- Threaded body of a nut that is rolled on edge into an aluminium profile's slot, then clamps under its lips.
- Datum: thread axis, at the lips' undersides; depths run down into the slot.
- Slot: mouth 8.2 mm wide, lips 2.2 mm thick above the datum, covered by a flat part. Cavity 16.5 mm wide, upright to 1.5 mm deep, then narrowing at 45 degrees a side; floor at 6.8 mm.
- Screw: M5 x 0.8, class 6H, entering from the mouth. Clamping force 6 kN at 6 N m; the body must not turn with it.
- Spring leaf, 0.12 mm thick and 16 mm long: needs a flat seat sloping 58 degrees to the lips, starting 5.7 mm from the axis at 0.5 mm depth and running 1.9 mm down and inwards. No edge may touch it beyond.
- At most 18 mm of slot length.
- Dry indoor use, bare fingers.
- 1,000,000 a year.

A single section from end to end suits this volume, so the body is cold-drawn S355 profile bar, parted off at 16 mm, then drilled and tapped.

The 7.8 mm step has 0.4 mm of play in the mouth and keeps the body from turning. At 0.8 mm high it stays below the profile's face and can still dive under the lips.

A square back would foul the narrowing cavity: 4.2 mm down, only 5.55 mm is free to each side, and the body is 5.75. The back is therefore an arc of R6.5. The spring's flat is repeated on the other side, so either side can take the spring. R2 blends keep edges off the leaf.

Across the hole, 11 mm of steel 5 mm high carries 3,000 N on a 3.2 mm lever: about 210 MPa, against 450 for the bar as drawn. The countersink, 6 mm at 90 degrees, still leaves 4.5 full turns of thread.

The part in FreeCAD (millimetres):

```python
"""Body. Length of drawn bar along x, with the shoulders on z = 0 and the guide step above."""

import math

import FreeCAD as App
import Part
from FreeCAD import Vector

LENGTH = 16
HEIGHT = 5
BACK_R = 6.5
SHOULDER_SPAN = 12  # to the sharp corners; 11.5 over the rounded edges
EDGE_R = 0.3
LAND_ANGLE = 58  # to the shoulders; the back ends in lands 2 wide, one of which seats the leaf
LAND_R = 2  # blends each land into the back, so that no edge meets the leaf or the slot's lip
STEP_W = 7.8
STEP_H = 0.8
STEP_R = 0.4
STEP_ROOT_R = 0.1
END_R = 0.1  # tumbled edges of the cut ends
THREAD_D = 5  # ISO 261 M5, class 6H, drawn plain
SINK_D = 6
BACK_Z = STEP_H - HEIGHT + BACK_R  # axis of the round back, above the shoulders


def on_arc(y, z, radius, angle):
    """Point of the section at the angle, in degrees from +y towards +z."""
    a = math.radians(angle)
    return Vector(-LENGTH / 2, y + radius * math.cos(a), z + radius * math.sin(a))


# Centre of the blend between land and back: LAND_R inside both
land = math.radians(LAND_ANGLE)
land_normal = LAND_ANGLE - 90
blend_reach = BACK_R - LAND_R
blend_inset = SHOULDER_SPAN / 2 * math.sin(land) + BACK_Z * math.cos(land) - LAND_R
blend_angle = land_normal - math.degrees(math.acos(blend_inset / blend_reach))
blend = on_arc(0, BACK_Z, blend_reach, blend_angle)

# Arcs of the +y side from the top down: centre y, centre z, radius, start and end angle
side = [
    (STEP_W / 2 - STEP_R, STEP_H - STEP_R, STEP_R, 90, 0),
    (STEP_W / 2 + STEP_ROOT_R, STEP_ROOT_R, STEP_ROOT_R, 180, 270),
    (SHOULDER_SPAN / 2 - EDGE_R / math.tan(land / 2), -EDGE_R, EDGE_R, 90, land_normal),
    (blend.y, blend.z, LAND_R, land_normal, blend_angle),
]
back = (0, BACK_Z, BACK_R, blend_angle, -180 - blend_angle)
other_side = [(-y, z, r, 180 - end, 180 - start) for y, z, r, start, end in reversed(side)]
arcs = side + [back] + other_side

# Straight lines join the arcs that don't already meet
edges = []
last = on_arc(*arcs[-1][:3], arcs[-1][4])
for y, z, r, start, end in arcs:
    first = on_arc(y, z, r, start)
    if last.distanceToPoint(first) > 1e-6:
        edges.append(Part.LineSegment(last, first).toShape())
    last = on_arc(y, z, r, end)
    edges.append(Part.Arc(first, on_arc(y, z, r, (start + end) / 2), last).toShape())
section = Part.Face(Part.Wire(edges))

body = section.extrude(Vector(LENGTH, 0, 0))
end_edges = [e for e in body.Edges if abs(abs(e.CenterOfMass.x) - LENGTH / 2) < 1e-6]
body = body.makeFillet(END_R, end_edges)

hole = Part.makeCylinder(THREAD_D / 2, HEIGHT + 2, Vector(0, 0, STEP_H - HEIGHT - 1))
# 90 degree countersink, as deep to its point as its radius
sink = Part.makeCone(0, SINK_D / 2, SINK_D / 2, Vector(0, 0, STEP_H - SINK_D / 2))
body = body.cut(hole).cut(sink)

result = body
Part.show(result)
```
